A sprung poppet shuts a 315 bar line in a valve block. This fixed part gives it a seat and a guide. Measure from a shoulder in the iron block, outward positive.

1. Block: bore 14 H6 from -6.5 to 0, opening to 15 at the shoulder; beyond it an 18.5 bore with an R1 root. Oil leaves by a gallery from 1.5 to 7.5.
2. Poppet: 90 degree cone, its 6.7 mm nose at 1.0 when shut; guide diameter 10.97 from 6.7 to 16.2; lift 2.5.
3. A 5 mm push rod works through the seat. Its 14 mm piston must open the poppet at 40% of load pressure.
4. A plug with a 14.5 mm hollow, floor at 17, must not touch the part.
5. 60 l/min through at least 30 mm2. Flow pushes outward with 0.15 kN, load pressure inward with 4.9 kN.
6. No leak round the outside.
7. 40,000 a year.

Two demands bracket the seat. The rod and 30 mm2 of oil need at least 8.0 mm, and release at 40% allows at most 8.8. The bore is 8.3, leaving 34 mm2.

A hard, true edge is wanted, so the sleeve is turned from 16MnCr5, case hardened and ground, with guide and seat in one holding. The seat flares at 94 degrees, so the poppet's 90 degree cone seals on the edge of the bore.

The nose is 14.03 h5, 0.011 to 0.030 mm tight in the block. That holds an estimated 1.3 kN against the flow's 0.15. A groove between two pressed lands takes an O-ring, which has no gap to extrude into. Both lands have 15 degree lead-ins, so neither shaves the bore.

A 17.5 mm collar carries the inward load to the shoulder. Four 5 mm windows face the gallery. The 14 mm barrel, bored 11 H7, ends at 16.5, half a millimetre short of the plug.

The part in build123d (millimetres):

```python
"""Seat sleeve."""

from math import radians, tan
from build123d import *

BORE_D = 14
SHOULDER_X = 18.5
SPOT_X = 40.5
EDGE, ROOT_R = 0.3, 0.5  # edges and inside corners of the turned pieces
SEAT_D = 8.3
SEAT_LAND = 0.2
SEAT_ANGLE = 94  # wider than the poppet's cone, which so seals on the lapped edge of the bore
SHANK_L = 14
SOCKET_DEPTH = 9
NOSE_D, NOSE_L, MOUTH = BORE_D + 0.03, 6.5, 0.7  # pressed in up to the collar
NOSE_LEAD, NOSE_LEAD_ANGLE = 0.1, 15  # on both lands, so that neither shaves the bore
GROOVE_D, GROOVE_W, GROOVE_Z = 11.6, 2, -4.1  # between two pressed lands, so its ring has no gap to extrude into
COLLAR_D, COLLAR_L, COLLAR_EDGE = 17.5, 2, 0.5
BARREL_D, GUIDE_D, BARREL_GAP = 14, 11, 0.5  # the gap lets the plug seat on its flange
WINDOW_D, WINDOW_Z, WINDOWS = 5, 5, 4
NOSE_LEAD_L = NOSE_LEAD / tan(radians(NOSE_LEAD_ANGLE))
GROOVE_TOP = GROOVE_Z + GROOVE_W / 2
SEAT_FLARE = SEAT_LAND * tan(radians(SEAT_ANGLE / 2))
BARREL_END = SPOT_X - SHANK_L + SOCKET_DEPTH - BARREL_GAP - SHOULDER_X

with BuildPart() as sleeve:
    with BuildSketch(Plane.XZ) as section:
        Polygon(*[(d / 2, z) for d, z in [
            (SEAT_D + 2 * MOUTH, -NOSE_L), (NOSE_D - 2 * NOSE_LEAD, -NOSE_L), (NOSE_D, NOSE_LEAD_L - NOSE_L),
            (NOSE_D, GROOVE_TOP - GROOVE_W), (GROOVE_D, GROOVE_TOP - GROOVE_W), (GROOVE_D, GROOVE_TOP),
            (NOSE_D - 2 * NOSE_LEAD, GROOVE_TOP), (NOSE_D, GROOVE_TOP + NOSE_LEAD_L), (NOSE_D, 0),
            (COLLAR_D - 2 * COLLAR_EDGE, 0), (COLLAR_D, COLLAR_EDGE), (COLLAR_D, COLLAR_L), (BARREL_D, COLLAR_L),
            (BARREL_D, BARREL_END - EDGE), (BARREL_D - 2 * EDGE, BARREL_END),
            (GUIDE_D + 2 * EDGE, BARREL_END), (GUIDE_D, BARREL_END - EDGE), (GUIDE_D, COLLAR_L),
            (SEAT_D + 2 * SEAT_FLARE, COLLAR_L), (SEAT_D, COLLAR_L - SEAT_LAND), (SEAT_D, MOUTH - NOSE_L)]], align=None)
        roots = [(NOSE_D / 2, 0), (BARREL_D / 2, COLLAR_L), (GUIDE_D / 2, COLLAR_L)]
        fillet([section.vertices().sort_by_distance(root)[0] for root in roots], ROOT_R)
    revolve(axis=Axis.Z)
    with Locations((0, 0, WINDOW_Z)), PolarLocations(BARREL_D / 2, WINDOWS):
        Cylinder(WINDOW_D / 2, BARREL_D / 2, rotation=(0, 90, 0), mode=Mode.SUBTRACT)

result = sleeve.part
```
